140 of these sheets make the 70 mm stator stack of a six-pole servo motor, so 280,000 are needed a year. The stack is shrunk into a 90 mm housing bore, where an M5 screw at 270 degrees must enter its rim by 2 mm and take up to 12 N m if the fit eases; inside it turns a magnet rotor, 48.8 mm across its band, with about 0.9 T in the gap and 165 Hz at full speed. Eighteen slots each take 50 wires of 0.85 mm with paper insulation, drawn in from the bore, and the sheets are joined by welds along the rim.

280,000 sheets a year pay for a progressive die. At 165 Hz, M400-50A sheet 0.5 mm thick keeps eddy losses moderate.

The bore is 50 mm, which leaves a 0.6 mm gap to the rotor. Each tooth collects the flux of 8.7 mm of bore, and at 4.6 mm wide it carries 0.9 × 8.7/4.6 = 1.7 T, near the steel's useful limit. Parallel teeth hold that value along their length and leave the rest to copper. The ring behind the slots is 6.5 mm deep.

The slot's mouth is 2.2 mm wide and lets the 0.85 mm wires through. Six half-round notches keep the weld seams below the rim, so they don't foul the housing. They and the 5.2 mm notch for the screw lie behind teeth, where the ring has most iron.

CAD program (build123d, mm):

```python
"""Stator lamination."""

import math
from build123d import *

LOCK_ANGLE = 270
LOCK_D = 5
LOCK_DEPTH = 2
STATOR_D = 90
STATOR_BORE = 50
SHEET_T = 0.5
SLOTS, TOOTH_W, SLOT_TOP, SLOT_BOTTOM, SLOT_R, SLOT_MOUTH = 18, 4.6, 26.2, 38.5, 3, 2.2
WELD_NOTCHES, WELD_NOTCH_D = 6, 3
SLOT_PITCH = 360 / SLOTS


def outline(corners, plane=Plane.XY):
    """A face from corners (u, v), or (u, v, radius) where the corner is rounded."""
    with BuildSketch(plane) as face:
        with BuildLine():
            Polyline(*[c[:2] for c in corners], close=True)
        make_face()
        for u, v, radius in (c for c in corners if len(c) == 3):
            fillet(face.vertices().sort_by_distance((u, v, 0))[0], radius)
    return face.sketch


def slot_half_width(x, inset=0.0):
    """Half a slot's width at x along it, between parallel teeth."""
    half = math.radians(SLOT_PITCH / 2)
    return x * math.tan(half) - (TOOTH_W / 2 + inset) / math.cos(half)


def slot_corners(top, bottom, top_r, bottom_r, inset=0.0):
    """The corners of a slot that lies along +x, inset from the teeth."""
    side = [(top, slot_half_width(top, inset), top_r), (bottom, slot_half_width(bottom, inset), bottom_r)]
    return [(x, -y, r) for x, y, r in side] + side[::-1]


SLOT_CORNERS = slot_corners(SLOT_TOP, SLOT_BOTTOM, 0.3, SLOT_R)

with BuildPart() as sheet:
    with BuildSketch():
        Circle(STATOR_D / 2)
        Circle(STATOR_BORE / 2, mode=Mode.SUBTRACT)
        with PolarLocations(0, SLOTS):
            add(outline(SLOT_CORNERS), mode=Mode.SUBTRACT)
        with PolarLocations(STATOR_BORE / 2, SLOTS):
            Rectangle(4, SLOT_MOUTH, mode=Mode.SUBTRACT)
        with PolarLocations(STATOR_D / 2, WELD_NOTCHES, SLOT_PITCH / 2):
            Circle(WELD_NOTCH_D / 2, mode=Mode.SUBTRACT)
        with PolarLocations(STATOR_D / 2, 1, LOCK_ANGLE):
            RectangleRounded(2 * LOCK_DEPTH, LOCK_D + 0.2, 0.3, mode=Mode.SUBTRACT)
    extrude(amount=SHEET_T)

result = sheet.part
```
